A prosthetic hand's wrist unit has to be carried by a thin ABS forearm shell and still come out for service. This part goes between them and stays in the shell.

Distances run from a shoulder inside the shell toward the elbow:

- Shell: a cone, 46.1 mm across at the shoulder and 50.2 mm at 27.5 mm. In front of the shoulder its bore is 45 mm.
- Wrist unit: slides in from the hand's end. It bears on two lands of 43.15 mm diameter, at 0 to 3.5 mm and 13.5 to 21.5 mm.
- Two M3 countersunk screws enter the unit radially at 17.5 mm, 30° either side of the back. Their heads pass through holes in the shell and must not load the ABS.
- Load: 100 N sideways at the hand, which puts up to about 750 N on a land; 1.5 N m of twist.
- Make 200 a year.

Lands pressing with 750 N would wear and creep the ABS, so they get a metal seat, and the load is spread into the shell by a bond all round. Aluminium 6061 tube, turned, gives a true bore and light walls.

The outside follows the shell's cone with 0.05 mm a side for glue. The sleeve goes in from the elbow's end and its 46 mm front rests on the shoulder, so a pull on the hand wedges it tighter. A groove 6 mm long holds a thicker band of glue; 1.2 mm of wall remains under it.

The 43.2 mm bore gives the lands 0.05 mm of play, and 22 mm of length covers both. It has a small lead-in at the hand's end. The two screw holes are countersunk just below the outside, so the heads bear on aluminium.

CAD program (build123d, mm):

```python
"""Wrist sleeve. Bonded into the shell all round, behind a shoulder. It takes the hand's bending from the wrist unit's two lands; the screws only keep the unit from turning and coming out.

z = 0 is the shell's end at the hand. The shoulder lies at z = -15.5, the elbow toward -z, and the back of the arm toward +y."""

import math
from build123d import *

FOREARM_LENGTH = 228
SHELL_INSIDE, SHELL_SHOULDER_R = [(0, 35), (70, 34.3), (95, 33.7), (125, 32.2), (155, 29.3), (185, 25.1)], 23.05  # then a cone to the wrist sleeve's shoulder
SLEEVE_FRONT = -15.5
SLEEVE_L = 22
SLEEVE_BORE = 43.2
SLEEVE_GLUE = 0.05
SLEEVE_GROOVE = (-27, -21, 0.6)
WRIST_SCREW_ANGLE = 30
WRIST_SCREW_AT = -33
WRIST_SCREW_SEAT = 24
CSK_HEAD = 2.24
CLEARANCE = {1.6: 1.8, 2: 2.2, 2.2: 2.4, 2.5: 2.7, 3: 3.4}


def polar(r, angle, about=(0, 0)):
    return (about[0] + r * math.cos(math.radians(angle)), about[1] + r * math.sin(math.radians(angle)))


WRIST_SCREW_WAYS = [(*polar(1, 90 + side * WRIST_SCREW_ANGLE), 0) for side in (1, -1)]


def facing(origin, way, x=None):
    """A place whose z points the given way."""
    return Plane(origin=origin, z_dir=way, x_dir=x).location if x else Plane(origin=origin, z_dir=way).location


def radial(way, r, z):
    return facing((way[0] * r, way[1] * r, z), way)


def half_section(*corners):
    """The section of a turned piece, from (diameter, z) or (diameter, z, chamfer)."""
    spots, points = [Vector(c[0] / 2, 0, c[1]) for c in corners], []
    for k, (corner, spot) in enumerate(zip(corners, spots)):
        ends = (spots[k - 1], spots[(k + 1) % len(spots)])
        points += [spot + (end - spot).normalized() * corner[2] for end in ends] if len(corner) > 2 else [spot]
    return Face(Wire.make_polygon(points))


def sunk_hole(d, depth, above=0.01):
    """The room for a countersunk screw, down from z = 0."""
    head, hole = CSK_HEAD * d, CLEARANCE[d]
    return Solid.revolve(half_section((0, above), (head, above), (head, 0), (hole, (hole - head) / 2), (hole, -depth), (0, -depth)), 360, Axis.Z)


SHELL_SEAT = FOREARM_LENGTH + SLEEVE_FRONT


def sleeve_d(z):
    """The sleeve's outside follows the shell's cone, less the glue."""
    (x, r), back = SHELL_INSIDE[-1], SLEEVE_FRONT - z
    return 2 * (SHELL_SHOULDER_R - SLEEVE_GLUE + back * (r - SHELL_SHOULDER_R) / (SHELL_SEAT - x))


def wrist_sleeve_blank():
    back, (low, high, deep) = SLEEVE_FRONT - SLEEVE_L, SLEEVE_GROOVE
    floor = round(sleeve_d(high) - 2 * deep, 1)
    return half_section((SLEEVE_BORE, back), (sleeve_d(back), back), (sleeve_d(low), low), (floor, low), (floor, high), (sleeve_d(high), high), (sleeve_d(SLEEVE_FRONT), SLEEVE_FRONT), (SLEEVE_BORE, SLEEVE_FRONT, 0.3))


with BuildPart() as sleeve:
    revolve(wrist_sleeve_blank(), Axis.Z)
    with Locations(*[radial(way, WRIST_SCREW_SEAT, WRIST_SCREW_AT) for way in WRIST_SCREW_WAYS]):
        add(sunk_hole(3, 4, above=2), mode=Mode.SUBTRACT)

result = sleeve.part
```
